A cylinder with an open slot along its top needs a cover that keeps dust out and lets a moving table pass over it.
- The barrel is 364 mm long, with a flat top. The slot is 7 mm wide. Magnet strips 1.5 mm wide lie 0.2 mm below the top, centred 5.45 mm either side of the slot's middle, and must hold the cover down.
- Inside the table it runs through a channel 13.6 mm wide and rises 4 mm: 11° slopes, 40 mm bends, upper corners 23.9 mm either side of the table's middle. Draw the table 32 mm left of the barrel's middle.
- One M3 screw holds each end, 189 mm from the middle, under a plate that ends at 212 mm. Slack must be adjustable.
- It flexes at every stroke, up to 1,000 mm/s.
- Quantity: 2,000 a year.

The magnets call for a magnetic strip and the dusty air for a stainless one. Hard-rolled 301 is both, and it is a spring. It comes as strip, so the work is cutting to about 389 mm, which the bow shortens to 388, and making two slots.

At 13 mm wide it covers both magnet strips, whose outer edges lie 6.2 mm from the middle, and keeps 0.3 mm a side in the table's channel.

Thickness follows from the bends. At 0.15 mm, a 40 mm radius gives 190,000 × 0.15/80 = 356 MPa, well inside the elastic range of hard 301, so the bow travels with the table and leaves no set. Each passing of the table bends the band both ways, so fatigue sets the tighter limit: ±356 MPa against about 0.4 × 1,300 = 520 MPa for hard 301 with edges free of burrs. The end slots are 3.4 by 5.4 mm, which leaves 2 mm to set the slack.

The part in FreeCAD (millimetres):

```python
"""Dust band."""

from math import cos, radians, tan

import FreeCAD as App
import Part
from FreeCAD import Vector

TABLE_AT = -32  # from mid stroke
M3_CLEAR = 3.4
BARREL_LENGTH = 364
BAND_WIDTH = 13
BAND_THICKNESS, BAND_LENGTH, BAND_SLOT = 0.15, 388, 5.4  # its slack is set in the slots
BAND_FLAT, BAND_RADIUS, BAND_ANGLE, BAND_LIFT = 20, 40, 11, 4
BAND_SCREW_X = -7
SIDES = (-1, 1)


def bow_corners(length, flat, radius, angle, rise):
    """The corners (x, z) of a band that leaves its seat by rise where the table stands."""
    near = flat + radius * tan(radians(angle / 2))
    far = near + abs(rise) / tan(radians(angle))
    return [(-length / 2, 0), (TABLE_AT - far, 0), (TABLE_AT - near, rise), (TABLE_AT + near, rise), (TABLE_AT + far, 0), (length / 2, 0)]


def bow(length, flat, radius, angle, rise, offset):
    """The edges of such a band, offset upwards from its middle line. The bow is elastic, and travels with the table."""
    corners = [Vector(x, -BAND_WIDTH / 2, z) for x, z in bow_corners(length, flat, radius, angle, rise)]
    across = Vector(0, 1, 0)
    trim = radius * tan(radians(angle / 2))  # from a corner to the ends of its arc
    gap = radius / cos(radians(angle / 2)) - radius  # from a corner to the middle of its arc
    edges = []
    start = corners[0] + Vector(0, 0, offset)
    for before, corner, after in zip(corners, corners[1:], corners[2:]):
        u = (corner - before).normalize()
        v = (after - corner).normalize()
        arc_start = corner - u * trim + u.cross(across) * offset
        arc_middle = corner + (v - u).normalize() * gap + (u + v).normalize().cross(across) * offset
        arc_end = corner + v * trim + v.cross(across) * offset
        edges.append(Part.LineSegment(start, arc_start).toShape())
        edges.append(Part.Arc(arc_start, arc_middle, arc_end).toShape())
        start = arc_end
    edges.append(Part.LineSegment(start, corners[-1] + Vector(0, 0, offset)).toShape())
    return edges


def band_end(side):
    """The short edge that closes the band's outline at one end."""
    x, y, z = side * BAND_LENGTH / 2, -BAND_WIDTH / 2, BAND_THICKNESS / 2
    return Part.LineSegment(Vector(x, y, -z), Vector(x, y, z)).toShape()


def slot(x):
    """A cutter for a slot along the band, centred on x."""
    r = M3_CLEAR / 2
    h = BAND_SLOT / 2 - r
    z = -BAND_THICKNESS
    outline = Part.Wire([
        Part.LineSegment(Vector(x - h, -r, z), Vector(x + h, -r, z)).toShape(),
        Part.Arc(Vector(x + h, -r, z), Vector(x + h + r, 0, z), Vector(x + h, r, z)).toShape(),
        Part.LineSegment(Vector(x + h, r, z), Vector(x - h, r, z)).toShape(),
        Part.Arc(Vector(x - h, r, z), Vector(x - h - r, 0, z), Vector(x - h, -r, z)).toShape(),
    ])
    return Part.Face(outline).extrude(Vector(0, 0, 2 * BAND_THICKNESS))


lower = bow(BAND_LENGTH, BAND_FLAT, BAND_RADIUS, BAND_ANGLE, BAND_LIFT, -BAND_THICKNESS / 2)
upper = bow(BAND_LENGTH, BAND_FLAT, BAND_RADIUS, BAND_ANGLE, BAND_LIFT, BAND_THICKNESS / 2)
outline = Part.Wire(lower + [band_end(1)] + upper[::-1] + [band_end(-1)])
band = Part.Face(outline).extrude(Vector(0, BAND_WIDTH, 0))
for s in SIDES:
    band = band.cut(slot(s * (BARREL_LENGTH / 2 - BAND_SCREW_X)))

result = band
Part.show(result)
```
